Close one side of a toy's gear frame and carry the outer ends of its shafts. Datum: the wheel axle; x rearward, y up, z outward from the toy's middle, in mm.

- Frame face at z 5.7, with pegs 1.3 x 1.2 at (±8.5, 4.2) and pilots for 1.7 screws at (0, 15.4) and (-7.35, -1.35).
- Steel axle, 2.0, at (0, 0): 27 N radially. Its gear ends at z 10.8.
- Steel pins, 1.0, at (-2.18, 5.98) and (2.48, 4.29), ending at z 11.6. Their gears end at z 9.1 and 10.8. Gear radius 3.8.
- A 6 mm motor at (3.54, 10.74) ends at z 7.1. Keep it in; let its leads out.
- This side's own motor pinion, 3.5 across, at (-3.54, 10.74), ends in a 1.9 mm nose at z 8.9.
- Tyre from z 12.6, and its hub's 4 mm boss from z 12.3. A shell slopes over the top, falling 28° from y 9, z 12.5, and crowds the upper corners.
- A base closes everything below y -3.4, with a trough for the axle's gear. Its rib, 5.74 long in x and 1 high, stands in the cover's foot at z 7.7 to 8.7 and squares the gearbox.
- Grease inside, hair outside. 200,000 a year.

The cover is a bearing as much as a lid, so I mould it in acetal and let the axle run in a plain 2.1 mm hole. The roof is 1.2 mm thick, from z 10.9 to 12.1. That gives the gears 0.1 mm of end play and the tyre 0.5 mm of air, and 27 N on 2 x 0.97 mm, the straight bore that the lead-in leaves, is 14 MPa.

The pin holes are blind and end at 11.7, so the pins are trapped. The first gear sits further in, so a 2.8 mm boss comes down to 9.2 to meet it.

Holes of 1.34 mm fit the pegs closely and take the wheel's load, so the two screws only clamp. A small post reaches down to z 7.3, 0.2 mm behind the motor's rim, and a 3.4 mm slot lets its leads out upward. The roof slopes 28° and loses its upper corners to pass under the shell. The foot stays open, since the base shuts it and its rib fits between the side walls.

The part in CadQuery (millimetres):

```python
"""Gear cover."""

import math
import cadquery as cq

SIDES = (-1, 1)
DRAFT = 1
LEAN = math.tan(math.radians(DRAFT))
TAB = 1.2
LEAD_IN = 0.2
DECK = 2.6
CLEAR_D = 1.9
WHEEL_D = 12
AXLE_Z = WHEEL_D / 2
AXLE_D = 2
AXLE_PLAY = 0.1
MODULE = 0.3
PINION_TEETH = 9
WHEEL_TEETH = 24
CENTRES = MODULE * (PINION_TEETH + WHEEL_TEETH) / 2
TRAIN_ANGLES = (60, 160, 106)  # from the axle to the second gear, on to the first gear, on to the motor
FACE = 1.2
PINION_FACE = 1.9
END_PLAY = 0.1
FACE_GAP = 0.5
THRUST = 0.2
PIN_L = 8
PIN_IN = 3.6
PIN_SEAT = 1.05
PIN_BOSS_D = 2.8
MOTOR_D = 6
MOTOR_L = 12
MOTOR_LIP = 0.8
FRAME_HALF, SLEEVE_R, CASE_WALL, CASE_FOOT, CASE_KNEE = 5.7, 4.2, 1.1, 4.2, 2.7
MOTOR_Z = FRAME_HALF - MOTOR_LIP
FIRST_Z = FRAME_HALF + END_PLAY + THRUST
SECOND_Z = FIRST_Z + FACE + FACE_GAP
OUTPUT_Z = SECOND_Z + FACE + FACE_GAP
SHOULDER_Z = OUTPUT_Z + FACE + THRUST
COVER_IN = SHOULDER_Z + END_PLAY
COVER_OUT = COVER_IN + TAB
COVER_SLOPE_Y, COVER_SLOPE, COVER_CORNER = 8.7, 28, (6.6, 13.4, 9.0)
LEAD_SLOT, LEAD_SLOT_UP, KEEPER_W = 3.4, 0.6, 1.4
KEEPER_Z = MOTOR_L - MOTOR_Z + 2 * END_PLAY  # stops the other side's motor 0.4 short of the second gear
CASE_SCREWS, CASE_LUG_D, CASE_LUG_WEB, LOW_LUG_TURN = [(0, 15.4), (-7.35, -1.35)], 3.7, 2.5, 30
DOWEL_X, DOWEL_Y, DOWEL_D, DOWEL_PLAY, DOWEL_LUG_D = 8.5, 4.2, 1.3, 0.04, 2.8  # two pegs of the frame locate each cover and take the wheel's load
TRAIN = [cq.Vector(0, 0, 0)]
for _angle in TRAIN_ANGLES:
    _turn = math.radians(_angle)
    TRAIN.append(TRAIN[-1] + cq.Vector(CENTRES * math.cos(_turn), CENTRES * math.sin(_turn), 0))
_, SECOND_AT, FIRST_AT, MOTOR_AT = TRAIN
OTHER_MOTOR_AT = cq.Vector(-MOTOR_AT.x, MOTOR_AT.y, 0)
CASE_BOTTOM = DECK - AXLE_Z


def case_form(bottom, top, inset):
    """The gear case's outline from bottom to top, inset at the frame's face; with inset, it is open toward the base."""
    sections = []
    side, foot = SLEEVE_R - MOTOR_AT.x, CASE_BOTTOM - bool(inset)
    slope = (side - CASE_FOOT) / (CASE_KNEE - CASE_BOTTOM)
    insets = [inset + (z - FRAME_HALF) * LEAN for z in (bottom, top)]
    for z, d in zip((bottom, top), insets):
        rise = 0 if inset else (z - bottom) * LEAN
        half = [
            (CASE_FOOT + (foot + rise - CASE_BOTTOM) * slope - d * math.hypot(1, slope), foot + rise),
            (side - d, CASE_KNEE + d * (math.hypot(1, slope) - 1) / slope),
            (side - d, MOTOR_AT.y - (z - bottom) * LEAN),
        ]
        points = [cq.Vector(x, y, z) for x, y in half] + [cq.Vector(-x, y, z) for x, y in half[::-1]]
        sections.append(cq.Wire.makePolygon(points, close=True))
    form = cq.Workplane(obj=cq.Solid.makeLoft(sections, True))
    for at in (MOTOR_AT, OTHER_MOTOR_AT):
        sleeve = cq.Solid.makeCone(
            SLEEVE_R + 0.02 - insets[0], SLEEVE_R + 0.02 - insets[1], top - bottom,
            cq.Vector(at.x, at.y, bottom), cq.Vector(0, 0, 1),
        )
        form = form.union(cq.Workplane(obj=sleeve))
    return form


def case_lugs(bottom, top):
    """The lugs for the cover's two screws and two pegs, each with a web to the case."""
    (top_x, top_y), (low_x, low_y) = CASE_SCREWS
    turn = math.radians(LOW_LUG_TURN)
    spread = 2 * (top - bottom) * LEAN
    screw_d, dowel_d = CASE_LUG_D + spread, DOWEL_LUG_D + spread
    dowel_web = DOWEL_LUG_D / 2
    return (
        cq.Workplane("XY", origin=(0, 0, bottom))
        .pushPoints([(top_x, top_y - CASE_LUG_WEB / 2)])
        .slot2D(CASE_LUG_WEB + screw_d, screw_d, 90)
        .pushPoints([(low_x + CASE_LUG_WEB / 2 * math.cos(turn), low_y + CASE_LUG_WEB / 2 * math.sin(turn))])
        .slot2D(CASE_LUG_WEB + screw_d, screw_d, LOW_LUG_TURN)
        .pushPoints([(side * (DOWEL_X - dowel_web / 2), DOWEL_Y) for side in SIDES])
        .slot2D(dowel_web + dowel_d, dowel_d)
        .extrude(top - bottom, taper=DRAFT)
    )


def beyond(plane):
    """A block that fills the space on the outer side of a plane."""
    return cq.Workplane(plane).box(80, 80, 40, centered=(True, True, False))


def cover_slope(inset):
    """The plane of the cover's roof where it falls away under the shell."""
    normal = cq.Vector(0, math.sin(math.radians(COVER_SLOPE)), math.cos(math.radians(COVER_SLOPE)))
    origin = cq.Vector(0, COVER_SLOPE_Y, COVER_OUT) - normal * inset
    return cq.Plane(origin, (1, 0, 0), normal)


def cover_room():
    return case_form(FRAME_HALF, COVER_IN, CASE_WALL).cut(beyond(cover_slope(TAB)))


def make_gear_cover():
    first_top, pin_end = FIRST_Z + FACE + PINION_FACE + END_PLAY, PIN_IN + PIN_L + END_PLAY
    room = cover_room()

    cover = case_form(FRAME_HALF, COVER_OUT, 0).cut(beyond(cover_slope(0)))
    for side in SIDES:  # the shell passes close over these corners
        corner = cq.Plane((side * COVER_CORNER[0], *COVER_CORNER[1:]), (1, -side, 0), (side, 1, 1.4))
        cover = cover.cut(beyond(corner))
    cover = cover.union(case_lugs(FRAME_HALF, FRAME_HALF + TAB)).cut(room)

    boss = (
        cq.Workplane("XY", origin=(FIRST_AT.x, FIRST_AT.y, first_top))
        .circle(PIN_BOSS_D / 2)
        .extrude(COVER_IN - first_top)
    )
    cover = cover.union(boss)

    # keeps the other side's motor in its sleeve
    keeper = cq.Workplane("XY", origin=(OTHER_MOTOR_AT.x + MOTOR_D / 2, OTHER_MOTOR_AT.y, KEEPER_Z)).box(
        KEEPER_W, TAB, COVER_IN - KEEPER_Z, centered=(True, True, False)
    )
    cover = cover.union(room.intersect(keeper))

    # way out for that motor's leads
    lead_slot = cq.Workplane("XY", origin=(OTHER_MOTOR_AT.x, OTHER_MOTOR_AT.y + LEAD_SLOT_UP, FRAME_HALF)).box(
        LEAD_SLOT, SLEEVE_R, COVER_OUT, centered=(True, False, False)
    )
    cover = cover.cut(lead_slot)

    for at, z, end, d in (
        (FIRST_AT, first_top, pin_end, PIN_SEAT),
        (SECOND_AT, COVER_IN, pin_end, PIN_SEAT),
        (cq.Vector(0, 0, 0), COVER_IN, COVER_OUT, AXLE_D + AXLE_PLAY),
        *((cq.Vector(side * DOWEL_X, DOWEL_Y, 0), FRAME_HALF, FRAME_HALF + TAB, DOWEL_D + DOWEL_PLAY) for side in SIDES),
    ):
        inside = cq.Workplane(cq.Plane((at.x, at.y, z), (1, 0, 0), (0, 0, -1)))
        cover = (
            cover.copyWorkplane(inside)
            .pushPoints([(0, 0)])
            .cskHole(d, d + 2 * LEAD_IN, 82, depth=end - z)
        )

    screws = (
        cq.Workplane("XY", origin=(0, 0, FRAME_HALF))
        .pushPoints(CASE_SCREWS)
        .circle(CLEAR_D / 2)
        .extrude(TAB)
    )
    return cover.cut(screws)


result = make_gear_cover()
```
